We need the fixed body of a robot arm's base joint. It holds the drive and carries the whole arm on its pedestal. Heights run downward in mm from the joint's output face.

- Gear and motor flange: 110 mm diameter, down to 58. Eight M5 × 60 screws on a 100 mm circle clamp them; their heads bear at 8.
- Motor stator: 85 mm diameter, its core from 63 to 83, windings to 87.
- Brake: 62 mm diameter, 88 to 104.
- End shield: 64 mm pilot from 104, flange seated at 106, four M3 on 71 mm. Motor leads leave through it at 105°, 32.5 mm out; it has another slot at 0°.
- Pedestal: cap top at 15, 25 mm thick, bore 120.4. A foam ring, 140 mm outside and 3 mm thick, lies round that bore in a recess 2 mm deep in the cap's top, and seals against the part. Under the cap a plate with a 120 mm bore, six M8 threads on 168 mm and an 8 mm dowel on that circle, at 0° and midway between two threads.
- A turning rim of 186.6 mm bore surrounds the part above the cap. Its ceiling turns 4 mm above the output face.
- Tipping moment 400 N m; rain may reach the cap.
- 100 a year.

Turned from 184 mm bar, this part would start at 7.5 kg and end near 1.4 kg. I investment cast it in A356, bore the seats on the mill and drill it in a jig.

The bores step down from the top: 110 mm for the gear, 85 for the stator with a stop at 83, and 64 for the end shield's pilot. One line of bores keeps rotor and stator concentric. The body is 116 mm outside, which leaves about 5 mm of metal on either side of the M5 threads.

The 184 mm flange, 10 mm thick, lies on the cap, so the arm lifts off upward. At 400 N m the worst M8 sees 4 × 400 / (6 × 0.168) = 1.6 kN. The M8 heads are 8 mm high and clear the turning ceiling by 1 mm, so no washers go under them. Below the flange a 119.8 mm pilot runs 31 mm: 25 through the cap and 6 into the plate that centres it.

The rim stands 3 mm above the flange, so water on the flange stays out of the bearing. Pockets in the rear face lie over the end shield's two openings.

The model, in FreeCAD:

```python
"""Base housing, drawn upside down: z runs downward from the joint's output face."""

import math
import FreeCAD as App
import Part
from FreeCAD import Vector

J1_FACE = 700
CAP_Z = 660
CAP_T = 25
BASE_FLANGE_D, BASE_FLANGE_T, BASE_PCD, BASE_BOLTS, BASE_PILOT_D, BASE_PILOT_L, BASE_PLAY = 184, 10, 168, 6, 120, 31, 0.2
BASE_MOUTH, BASE_DOWEL_D = 2, 8  # the housing's rim stands above its flange, and keeps water from J1's bearing
BOND = 0.1
LEAD = 0.5
PITCH = {3: 0.5, 5: 0.8}
CLEARANCE = {8: 9}

gear_d, gear_l = 110, 53
gear_pcd, gear_m = 100, 5
gear_seat = 8  # where the heads of the gear screws bear
gear_screw = 60
flange_t = 5  # motor flange
stator_d, stator_l, end_turns = 85, 28, 4
brake_d, brake_l = 62, 16
trunnion_d = 80

RING_SCREWS = 8
SHIELD_PILOT = 2
SLOT_W = 6
LEAD_WAY = 9
LEAD_ANGLE = 105

flange_z = gear_l + flange_t
stack_z = flange_z + 1 + end_turns
stack_l = stator_l - 2 * end_turns
brake_z = flange_z + stator_l + 2
pilot_z = brake_z + brake_l
rear_z = pilot_z + SHIELD_PILOT
rear_bore = brake_d + 2
slot_r = (trunnion_d - SLOT_W) / 2 - 3

barrel_d = 116
UP, DOWN = Vector(0, 0, 1), Vector(0, 0, -1)


def polar(r, angle, z=0):
    return Vector(r * math.cos(math.radians(angle)), r * math.sin(math.radians(angle)), z)


def outline(corners):
    """A closed outline; a third value chamfers that corner."""
    points = [Vector(c[0], 0, c[1]) for c in corners]
    path = []
    for i, (point, corner) in enumerate(zip(points, corners)):
        if len(corner) > 2:
            before = points[i - 1] - point
            after = points[(i + 1) % len(points)] - point
            path.append(point + before * (corner[2] / before.Length))
            path.append(point + after * (corner[2] / after.Length))
        else:
            path.append(point)
    return Part.Face(Part.makePolygon(path + path[:1]))


def turned(*corners):
    """Revolves corners of (diameter, z) about z."""
    return outline([(d / 2, *rest) for d, *rest in corners]).revolve(Vector(0, 0, 0), UP, 360)


def bolt_circle(pcd, z, angles):
    """Places on a circle."""
    return [polar(pcd / 2, a, z) for a in angles]


def spaced(count, start=0.0):
    return [start + 360 * k / count for k in range(count)]


def drilled(places, d, depth, way):
    return [Part.makeCylinder(d / 2, depth, p, way) for p in places]


def tapped(places, m, depth, way):
    """Blind threads, with the tap drill three pitches deeper."""
    return drilled(places, m, depth, way) + drilled(places, m - PITCH[m], depth + 3 * PITCH[m], way)


def housing_bores(mouth):
    """The inside of a drive's housing from the rear to the mouth: end shield, end turns, stator, gear."""
    seat = stack_z + stack_l
    return [(rear_bore, rear_z, LEAD), (rear_bore, brake_z), (stator_d - 2, brake_z), (stator_d - 2, seat), (stator_d, seat),
            (stator_d, flange_z, LEAD), (gear_d, flange_z), (gear_d, mouth, LEAD)]


def housing_ways(reach, z, height):
    """Pockets in a housing's rear face, facing the end shield's slots."""
    half, r = 32, 3.2
    lean = math.degrees(math.asin(r / (reach - r)))
    along = math.sqrt((reach - r) ** 2 - r ** 2)

    def rounded(side):
        angle = side * (half - lean)
        middle = polar(reach - r, angle, z) + polar(r, side * (half + 45 - lean / 2))
        return polar(along, side * half, z), middle, polar(reach, angle, z)

    low, high = rounded(-1), rounded(1)
    apex = Vector(0, 0, z)
    wire = Part.Wire([
        Part.LineSegment(apex, low[0]).toShape(),
        Part.Arc(*low).toShape(),
        Part.Arc(low[2], polar(reach, 0, z), high[2]).toShape(),
        Part.Arc(*high[::-1]).toShape(),
        Part.LineSegment(high[0], apex).toShape(),
    ])
    sector = Part.Face(wire).extrude(Vector(0, 0, height))

    slot = Part.makeBox(slot_r, LEAD_WAY, height, Vector(0, -LEAD_WAY / 2, z))
    slot.rotate(Vector(0, 0, 0), UP, LEAD_ANGLE)
    slot = slot.fuse(Part.makeCylinder(LEAD_WAY / 2, height, polar(slot_r, LEAD_ANGLE, z))).removeSplitter()
    return [sector, slot]


def housing_holes():
    gear = bolt_circle(gear_pcd, flange_z, spaced(RING_SCREWS, 22.5))
    shield = bolt_circle(trunnion_d - 9, rear_z, spaced(4, 45))
    return tapped(gear, gear_m, gear_screw - flange_z + gear_seat + 1.5, UP) + tapped(shield, 3, 9, DOWN)


def base_casting():
    """Its flange lies on the top cap, so that the whole arm lifts off; its pilot goes through the cap into the mounting plate."""
    under, skin = J1_FACE - CAP_Z - CAP_T, barrel_d
    body = turned(*housing_bores(BASE_MOUTH), (skin, BASE_MOUTH), (skin, under - BASE_FLANGE_T),
                  (BASE_FLANGE_D, under - BASE_FLANGE_T), (BASE_FLANGE_D, under), (BASE_PILOT_D - BASE_PLAY, under),
                  (BASE_PILOT_D - BASE_PLAY, under + BASE_PILOT_L), (skin, under + BASE_PILOT_L + BASE_PILOT_D - skin), (skin, rear_z))
    return body.cut(housing_ways(slot_r + 6, brake_z - 2, 30))


def make_base_housing():
    seat = J1_FACE - CAP_Z - CAP_T - BASE_FLANGE_T
    holes = housing_holes()
    holes += drilled(bolt_circle(BASE_PCD, seat, spaced(BASE_BOLTS, 30)), CLEARANCE[8], BASE_FLANGE_T, UP)
    holes += drilled([Vector(BASE_PCD / 2, 0, seat)], BASE_DOWEL_D + BOND, BASE_FLANGE_T, UP)
    return base_casting().cut(holes).removeSplitter()


result = make_base_housing()
Part.show(result)
```
